A gripper's aluminium fingers must not touch the finished rims of the steel rings they hold. Each finger has two upright round grooves for a soft lining, and this is the piece that goes in.

The groove is 4 mm across with a flat floor, from which heights count. Its open side is about 3.6 mm wide and faces the ring. The ring's seat is at 3 mm; below it the groove is closed all round. The finger's face is straight up to 14.5 mm, then rounds away from the ring, and the finger ends at 18.5 mm. The lining must not stick out above that.

Rings come down from above, with only 0.4 mm to spare a side, so the top must not catch them. Each piece is pressed with up to 150 N. Rings are oily, at 5 to 60 °C. It is bonded in and replaced when worn. We use 3,000 a year and can't pay for a mould.

Oil decides the material: nitrile rubber. A round groove and no mould decide the form: plain 4 mm cord, cut to length. It goes in from above, and the edges of the 3.6 mm opening then hold it along with the glue.

The lower end is square and stands on the groove's floor. The upper end is cut at 30°, with the low side toward the ring. That side ends at 16 mm, above the straight part of the finger's face, so the whole grip height is lined. The high side, at the back of the groove, ends at 18.35 mm, just under the finger's top. A ring that comes down off centre meets a slope and not a square rubber edge. The length along the middle is 17.2 mm. The strip must go in with its slope facing the ring.

The part in FreeCAD (millimetres):

```python
"""Grip strip."""

import FreeCAD as App
import Part
from FreeCAD import Vector

STRIP_D = 4
STRIP_L = 17.2
STRIP_SLANT = 30

strip = Part.makeCylinder(STRIP_D / 2, STRIP_L + STRIP_D)
waste = Part.makeBox(4 * STRIP_D, 4 * STRIP_D, 2 * STRIP_D, Vector(-2 * STRIP_D, -2 * STRIP_D, STRIP_L))
waste.rotate(Vector(0, 0, STRIP_L), Vector(0, 1, 0), -STRIP_SLANT)
strip = strip.cut(waste)

result = strip
Part.show(result)
```
